One finger on this lever locks a drive tray in its bay and later starts the drive out of its plug by at least 1.5 mm, with at most 40 N. From the tray's middle and the rim of its face: the lever turns on an upright 2 mm pin at -46.5 mm, 3 mm behind the rim, which also carries a torsion spring 4 mm thick and 4.1 mm high. A rib in the tray at -42 mm stops the lever at 50 degrees. The bay's 1 mm wall has its inner face at -53 mm, with openings 13.2 mm high from 0 to 6.05 mm and from 9.2 to 13.5 mm behind the rim. The face stands 6.5 mm forward. Its opening is 26 mm high up to -30.5 mm, then narrows to 10.4 mm and ends at +29.3 mm. There the nose of a sliding button, reaching in to +25.3 mm and drawing back 2 mm, must hold the lever shut. Air should pass through. 24,000 a year.

The wall's two openings suggest two teeth: a barb in the rear one to pull the tray in and lock it, and a heel in the front one to push it out. Both are 2 mm thick and 12 mm high and reach 1.3 mm past the wall's inner face. At 30 degrees the barb is clear and the heel meets its edge; by 50 degrees it has moved the tray 1.7 mm.

The tip is 75.5 mm from the pin, and the heel's outer corner meets the wall's edge 7.3 mm from it, so 40 N becomes about 415 N at the heel. As the heel is then turned 30 degrees, 360 N of this bends it, 2.8 mm out from the web, and 208 N presses along it, 1 mm off its middle, which takes some of the bending back. That leaves 800 N mm on 8 mm³, or about 100 MPa, which glass-filled PBT should bear. Past about 42 degrees the edge rides on the heel's end, and its push passes only 1 mm from the pin. Without friction 40 N would then become about 3000 N and break the heel; with a friction of 0.2 it is still about 1200 N, so a jammed tray must be tested.

A 2.2 mm web carries the teeth. Cheeks above and below the spring brace it, 4.4 mm apart. Two knuckles with 2.2 mm holes turn on the pin. Ribs stiffen the arm, triangles let air through, and a ramped ledge at the tip takes the button's nose. It is moulded, with a slide for the gap between the teeth and a core pin from above and one from below for the holes in knuckles and cheeks.

The part in CadQuery (millimetres):

```python
"""Tray lever."""

import cadquery as cq

T = 1
SIDES = (-1, 1)
BAY_PITCH = 108
BAY_IN = BAY_PITCH / 2 - T
BARB_SLOT = (9.2, 13.5)
FACE_W, FACE_H, CREST_W, CREST_H, FACE_D, LAND = 103.5, 26, 82.6, 12.2, 6.5, 0.8
WALL = 2
DRAFT = 0.6
HOLLOW = ((94.4, 20.8), (80.6, 10.4))  # inside of the face: at its rim, under its crest
ARM_H, ARM_ROOT, ARM_NECK, ARM_TIP, GAP = 4.9, -30.5, -18, 29, 0.3
LATTICE_X, LATTICE_PITCH = -35, 9.3
PIVOT = (-46.5, 3)
PIN_D = 2
HEEL_X, HEEL_H = -54.3, 6.2
BARB_Y_FRONT = BARB_SLOT[0] + 0.2
WEB_X, WEB_END = (-51.5, -49.3), BARB_Y_FRONT + WALL
LEDGE = (23.5, ARM_TIP - 0.2, WALL - FACE_D, 2 * WALL - FACE_D + 0.2, 0.2 - ARM_H, ARM_H - 0.2)  # under the button's nose
NOSE = [(25.3, 0.8), (27.5, 2.7), (31, 4)]
BUTTON_END = 38.3
CATCH = 1.2


def block(x0, x1, y0, y1, z0, z1):
    centre = ((x0 + x1) / 2, (y0 + y1) / 2, (z0 + z1) / 2)
    return cq.Workplane("XY", origin=centre).box(abs(x1 - x0), abs(y1 - y0), abs(z1 - z0))


def drafted(x0, x1, y0, y1, z0, z1):
    """A block that narrows from y0 to y1."""
    return (
        cq.Workplane("ZX", origin=((x0 + x1) / 2, y0, (z0 + z1) / 2))
        .rect(abs(z1 - z0), abs(x1 - x0))
        .extrude(y1 - y0, taper=DRAFT)
    )


def mirrored(half):
    """An outline from its upper half."""
    return [*half, *[(u, -v) for u, v in reversed(half)]]


def tray_face():
    slopes = (
        cq.Workplane("XZ", origin=(0, -LAND, 0))
        .rect(FACE_W, FACE_H)
        .workplane(offset=FACE_D - LAND)
        .rect(CREST_W, CREST_H)
        .loft(ruled=True)
    )
    return slopes.union(cq.Workplane("XZ").rect(FACE_W, FACE_H).extrude(LAND))


def tray_hollow():
    return (
        cq.Workplane("XZ")
        .rect(*HOLLOW[0])
        .workplane(offset=FACE_D - WALL)
        .rect(*HOLLOW[1])
        .loft(ruled=True)
    )


def lever_outline():
    return mirrored([(-FACE_W, FACE_H / 2), (ARM_ROOT, FACE_H / 2), (ARM_NECK, ARM_H), (ARM_TIP, ARM_H)])


def button_outline(shift=0, gap=0):
    return mirrored([(x + shift, z + gap) for x, z in [*NOSE, (BUTTON_END, NOSE[-1][1])]])


def lattice(indices, start, low, high, width):
    """Triangles that point in and out by turns, above and below the middle."""
    triangles = cq.Workplane("XZ")
    for i in indices:
        x, (base, tip) = start + i * LATTICE_PITCH, (high, low) if i % 2 == 0 else (low, high)
        for s in SIDES:
            triangles = triangles.polyline([(x - width / 2, s * base), (x + width / 2, s * base), (x, s * tip)]).close()
    return triangles.extrude(FACE_D)


def sunk(stamps, depth=0.6):
    """Stamps that sink into the slopes of the tray's face."""
    return stamps.cut(tray_face().translate((0, depth, 0)))


under, ledge = WALL - FACE_D, WALL - FACE_D + 0.2

lever = (
    tray_face()
    .cut(tray_hollow())
    .intersect(cq.Workplane("XZ").polyline(lever_outline()).close().extrude(FACE_D))
)

# its corner swings 0.5 clear of the bay's wall
lever = lever.cut(
    cq.Workplane("XY")
    .polyline([(WEB_X[0], 0), (-BAY_IN, 0), (-BAY_IN, -2.4), (-49.7, -2.4)])
    .close()
    .extrude(FACE_H / 2, both=True)
)

# ribs
lever = lever.union(drafted(-36, 24, under, -GAP, -0.7, 0.7))
for s in SIDES:
    lever = lever.union(drafted(-39, 24, under, -GAP, s * 3.45, s * (ARM_H - 0.2)))

lever = lever.union(block(*LEDGE))
lever = lever.cut(
    cq.Workplane("XZ", origin=(0, ledge, 0))
    .polyline(button_outline(-0.4, 0.2))
    .close()
    .extrude(ledge + FACE_D)
)
lever = lever.cut(
    cq.Workplane("XZ", origin=(0, ledge, 0))
    .polyline(button_outline(CATCH))
    .close()
    .workplane(offset=-WALL)
    .polyline(button_outline(-0.6))
    .close()
    .loft(ruled=True)
)

lever = lever.cut(lattice(range(2, 7), LATTICE_X, 1.1, 3.4, 7.4))
for stamps in (
    lattice(range(2), LATTICE_X, 1.1, 3.4, 7.4),
    lattice([0], -41, 9.2, 10.9, 5.5),
    lattice([1], -42, 8.1, 10.4, 6.5),
):
    lever = lever.cut(sunk(stamps))

# knuckles
for s in SIDES:
    lever = lever.union(drafted(PIVOT[0] - 3, PIVOT[0] + 3, -1.2, PIVOT[1] + 2.8, s * 9.1, s * 11.2))

# cheeks on both sides of the spring that brace the web
cheek_outline = (
    cq.Workplane("XY")
    .polyline([
        (WEB_X[1] - 0.1, -1.9),
        (PIVOT[0] + 2.4, -1.9),
        (PIVOT[0] + 2.4, PIVOT[1] + 2),
        (WEB_X[1] - 0.5, WEB_END),
        (WEB_X[1] - 0.5, 0),
    ])
    .close()
    .extrude(HEEL_H, both=True)
)
for s in SIDES:
    cheek = drafted(WEB_X[0], PIVOT[0] + 2.4, -1.9, WEB_END, s * 2.2, s * 4)
    lever = lever.union(cheek.intersect(cheek_outline))

# web, heel and barb
lever = lever.union(drafted(*WEB_X, 0, WEB_END, -HEEL_H, HEEL_H))
for y in (0, BARB_Y_FRONT):
    lever = lever.union(block(HEEL_X, -51, y, y + WALL, 0.2 - HEEL_H, HEEL_H - 0.2))

lever = lever.cut(
    cq.Workplane("XY").pushPoints([PIVOT]).circle((PIN_D + 0.2) / 2).extrude(FACE_H / 2, both=True)
)

result = lever
```
